A slider travels 508 mm between two parallel plastic rails and carries the loop of a cable chain. At each end of its axle a part must run in the rail's slot. Distances are outward from the slider's centre.

- Axle: aluminium, 7.99 mm across, ending at 34.56 mm. A 10 mm washer is screwed to its end. The axle is not fixed in the slider and can slide through it.
- The slider's printed cheek ends at 27.2 mm.
- Acetal rail from 27.9 to 32.66 mm, with a slot 12.7 mm high.
- Speed up to 1.3 m/s; load across the slot about 5 N.
- The two parts together must keep the slider centred within about half a millimetre, without jamming.
- Dry and dusty.
- Four a year.

If this part can turn on the axle, it rolls along the slot and does not scrape. So it is a plain round bush, bored 8.03 mm for the axle and 12.4 mm outside. That leaves 0.3 mm in the slot, so it touches only one edge at a time and is free to roll.

A flange, 14.5 mm across and 1.6 mm thick, lies outside the rail with 0.3 mm of play. The bush on the other end does the same in the opposite direction, and between them they centre the slider. The axle can shift 0.3 mm in the rails and the slider another 0.2 mm on the axle, 0.5 mm in all, so the cheek, 0.7 mm from the rail, stays 0.2 mm clear. With a flange of 1.5 mm and a length of 6.96 mm each shift would be 0.4 mm, and the cheek would scrape the rail at 0.7 mm, 0.2 mm more than the slider may shift. The flange overlaps the slot's edge by 0.9 mm.

The length of 7.16 mm fills the axle from the cheek to the washer, less 0.2 mm of play. Acetal needs no oil. It runs on an acetal rail, which is not the best pairing for wear, but 5 N is very little. Outside and reamed bore come from one chucking.

The part in FreeCAD (millimetres):

```python
"""Slider bush. z = 0 is its end at the cheek, 27.4 mm from the slider's centre when it lies against the washer, and z points outward."""

import FreeCAD as App
import Part
from FreeCAD import Vector

LEAD_IN = 0.5
PRINT_PLAY = 0.2  # at the slider's printed cheek, with the bush against the washer
ROD_BORE = 8.03
RAIL_Y = 27.9
RAIL_T = 4.76
RAIL_SLOT = 12.7
SLIDER_PLAY = 0.3
SLIDER_FLANGE = (14.5, 1.6)
YOKE_Y = 24
YOKE_T = 3.2
RAIL_FACE = RAIL_Y + RAIL_T
SLIDER_END = RAIL_FACE + SLIDER_PLAY + SLIDER_FLANGE[1]


def lathe_profile(*points):
    """Half a section, as (radius, z), to be revolved about Z."""
    corners = [Vector(x, 0, z) for x, z in points]
    return Part.Face(Part.makePolygon(corners + corners[:1]))


bore, r, rim, length = ROD_BORE / 2, (RAIL_SLOT - SLIDER_PLAY) / 2, SLIDER_FLANGE[0] / 2, SLIDER_END - YOKE_Y - YOKE_T - PRINT_PLAY
neck = length - SLIDER_FLANGE[1]
profile = lathe_profile((bore, 0.3), (bore + 0.3, 0), (r - LEAD_IN, 0), (r, LEAD_IN), (r, neck), (rim, neck), (rim, length), (bore, length))
bush = profile.revolve(Vector(0, 0, 0), Vector(0, 0, 1), 360)

result = bush
Part.show(result)
```
